An operator's console has a touch screen and, above it, a pendant that is often taken off and carried about. Your part holds both and tilts on an M8 pivot. Measure from the pivot's axis, up the slope.

Both displays have four M4 threads on a 75 mm square, centred at 51 mm for the screen and 249 mm for the pendant. Their backs lie 41 mm in front of the pivot. The screen weighs about 2.1 kg and stays put. The pendant, 0.9 kg, has headed buttons in its threads: neck 8 mm, head 14 mm, 4.4 mm free under the head. It must lift off upward without tools.

The pivot's hardware leaves 152 mm between its two inner faces. One is a serrated disc, 32 mm across, that is welded to your part and alone locks the tilt; the other is a bush that turns freely. People lean on the pendant's top edge, at 358 mm, with perhaps 100 N. 50 a year.

The buttons' 4.4 mm leaves room for 4 mm sheet with 0.4 mm of play, so the pendant slides but doesn't rattle much. The part is one S235 blank, laser cut, bent twice and powder coated.

Two slots, 8.4 mm wide and open at the top, each take two of the pendant's buttons. The lower pair rests on the slots' ends, and the pendant lifts straight out. The screen is fixed through four 4.5 mm holes.

Two ears fold back at the foot, 152 mm apart over their outsides, with 9 mm pivot holes 37 mm behind the plate. They put the displays' backs at 41 mm.

A 100 N push at the top bends the plate most where it leaves the ears: 100 × 332 / (132 × 4²/6) = 94 MPa. Above that it narrows to 120 mm, as the moment falls.

But only one ear is locked, and the whole moment twists the plate at that ear's 52 mm root: 3 × 100 × 358 / (52 × 4²) = 129 MPa in shear, where S235 yields at about 136. That is too close for a part that people lean on. Before it is made, both ears must be 112 mm long at the bend, from 26 mm below the pivot to 86 mm above it, which brings the shear down to 60 MPa.

The model, in build123d:

```python
"""Screen carrier."""

import math
from collections import namedtuple
from types import SimpleNamespace as Sizes
from build123d import *

PITCH = {2: 0.4, 2.5: 0.45, 3: 0.5, 4: 0.7, 5: 0.8, 6: 1, 8: 1.25, 10: 1.5, 12: 1.75, 16: 2, 20: 2.5}
CLEAR = {2: 2.4, 2.5: 2.9, 3: 3.4, 4: 4.5, 5: 5.5, 6: 6.6, 8: 9, 10: 11, 12: 13.5, 16: 17.5}
SUNK_HEAD = 2.24  # ISO 10642, in diameters
DOWN = (Align.CENTER, Align.CENTER, Align.MAX)


def countersink(d, depth):
    """Its cone runs on above the face, for work that is curved."""
    rim, clear = SUNK_HEAD * d, CLEAR[d]
    return turned([(0, -depth), (clear, -depth), (clear, (clear - rim) / 2), (rim + 3, 1.5), (0, 1.5)])


def cut_holes(*sets):
    """Cuts sets of holes into the part that is being built."""
    for kind, d, depth, places in sets:
        sink = countersink(d, depth + 0.1) if kind == "countersink" else None
        with Locations(*places):
            add(sink, mode=Mode.SUBTRACT) if sink else Cylinder(d / 2, depth, align=DOWN, mode=Mode.SUBTRACT)
            if kind == "tap":
                Cylinder((d - PITCH[d]) / 2, depth + 2.5 * PITCH[d], align=DOWN, mode=Mode.SUBTRACT)


def chamfered(profile):
    """A turned piece's profile, (diameter, z) or (diameter, z, chamfer), as plain (radius, z) corners."""
    corners, out = [Vector(p[0] / 2, p[1]) for p in profile], []
    for k, (p, here) in enumerate(zip(profile, corners)):
        neighbours = corners[k - 1], corners[(k + 1) % len(corners)]
        out += [here + (n - here).normalized() * p[2] for n in neighbours] if len(p) > 2 else [here]
    return [(round(p.X, 4), round(p.Y, 4)) for p in out]


def half_section(profile):
    """The sketch to revolve about z."""
    with BuildSketch(Plane.XZ) as sketch:
        with BuildLine():
            Polyline(*chamfered(profile), close=True)
        make_face()
    return sketch.sketch


def turned(profile, *holes):
    """A round piece with its holes."""
    with BuildPart() as piece:
        revolve(half_section(profile), Axis.Z)
        cut_holes(*holes)
    return piece.part


Sheet = namedtuple("Sheet", "flat t bends holes base", defaults=((), (), (0, 0)))
Bend = namedtuple("Bend", "start end angle radius")


def k_factor(radius, t):
    return 0.38 if radius <= t else 0.43 if radius <= 3 * t else 0.5


def allowance(angle, radius, t):
    return math.radians(abs(angle)) * (radius + k_factor(radius, t) * t)


def bend_frames(bend, t):
    """The bend's zone in the flat (x along its line), its axis, and the move of what lies beyond it."""
    a, b, width = Vector(bend.start), Vector(bend.end), allowance(bend.angle, bend.radius, t)
    zone = Plane((a + b) / 2, x_dir=b - a, z_dir=(0, 0, 1)).location
    axis = zone * Pos(0, -width / 2, t + bend.radius if bend.angle > 0 else -bend.radius)
    return zone, axis, axis * Rot(bend.angle, 0, 0) * axis.inverse() * zone * Pos(0, -width, 0) * zone.inverse()


def round_corners(sketch, points, radius):
    fillet([sketch.vertices().sort_by_distance(p)[0] for p in points], radius)


BRACKET = Sizes(t=4, root=352, cheek=440, half=90, nose=552, tray=250, nose_l=92, nose_angle=30, way=475, studs=[(x, y) for x in (368, 404) for y in (-50, 50)])
CARRIER = Sizes(t=4, rise=37, below=26, length=310)  # the plate's back above the pivot; its ends along the slope
SCREEN_AT = 31
PENDANT_AT = 249
VESA = 75  # VESA MIS-D 75, M4
ROSETTE = (8.4, 32, 5)  # one of the two serrated discs that lock the tilt
EAR_Y = BRACKET.half - BRACKET.t - 2 * ROSETTE[2]
HANGER = Sizes(neck=8, head=14, head_t=3, thread=8, play=0.4)  # the buttons by which the pendant hangs in the carrier


def carrier_sheet():
    """x runs up the slope from the pivot, and z = 0 is the plate's back, 37 in front of the pivot; two ears fold back, and the pendant hangs in two open slots."""
    c, t, bend = CARRIER, CARRIER.t, allowance(90, CARRIER.t, CARRIER.t)
    root = EAR_Y - 2 * t
    pivot = root + bend + c.rise - t
    with BuildSketch() as flat:
        Polygon((-c.below, 0), (c.length, 0), (c.length, 60), (c.below + 60, root - 2), (c.below, root - 2), (c.below, pivot + 16), (-c.below, pivot + 16), align=None)
        round_corners(flat, [(c.below, pivot + 16), (-c.below, pivot + 16)], 20)
        round_corners(flat, [(c.length, 60)], 10)
        with Locations((0, pivot)):
            Circle(CLEAR[8] / 2, mode=Mode.SUBTRACT)
        mirror(about=Plane.XZ)
        with Locations((SCREEN_AT + 20, 0)):
            with GridLocations(VESA, VESA, 2, 2):
                Circle(CLEAR[4] / 2, mode=Mode.SUBTRACT)
        for y in (-VESA / 2, VESA / 2):
            SlotCenterPoint((c.length, y), (PENDANT_AT - VESA / 2 + HANGER.play / 2, y), HANGER.neck + HANGER.play, mode=Mode.SUBTRACT)
    y = root + bend / 2
    return Sheet(flat.face(), t, [Bend((-c.below - 1, y), (c.below + 1, y), -90, t), Bend((c.below + 1, -y), (-c.below - 1, -y), -90, t)], base=(150, 0))


sheet = carrier_sheet()

flat, t = sheet.flat, sheet.t
zones = [bend_frames(b, t)[0] * Face.make_rect((Vector(b.end) - Vector(b.start)).length, allowance(b.angle, b.radius, t)) for b in sheet.bends]
panels = (flat - zones).faces() if zones else flat.faces()
panel_at = lambda point: min(range(len(panels)), key=lambda k: panels[k].distance_to(point))
moves, solids, waiting = {panel_at(Vector(sheet.base)): Location()}, [], list(zip(sheet.bends, zones))
while waiting:
    bend, strip = waiting.pop(0)
    zone, axis, move = bend_frames(bend, t)
    width = allowance(bend.angle, bend.radius, t)
    spans = [(zone.inverse() * f).bounding_box() for f in (flat & strip).faces()]
    parent, child = (panel_at((zone * Pos(spans[0].center().X, side * (width / 2 + 0.2))).position) for side in (-1, 1))
    if parent not in moves:
        waiting.append((bend, strip))
        continue
    moves[child] = moves[parent] * move
    for span in spans:
        edge = zone * Pos(span.center().X, -width / 2, t / 2) * Face.make_rect(span.size.X, t, Plane.XZ)
        solids.append(moves[parent] * Solid.revolve(edge, abs(bend.angle), Axis(axis.position, Plane(axis).x_dir * math.copysign(1, bend.angle))))
solids += [move * Solid.extrude(panels[k], (0, 0, t)) for k, move in moves.items()]
with BuildPart() as piece:
    add(solids)
    cut_holes(*sheet.holes)

result = piece.part
```
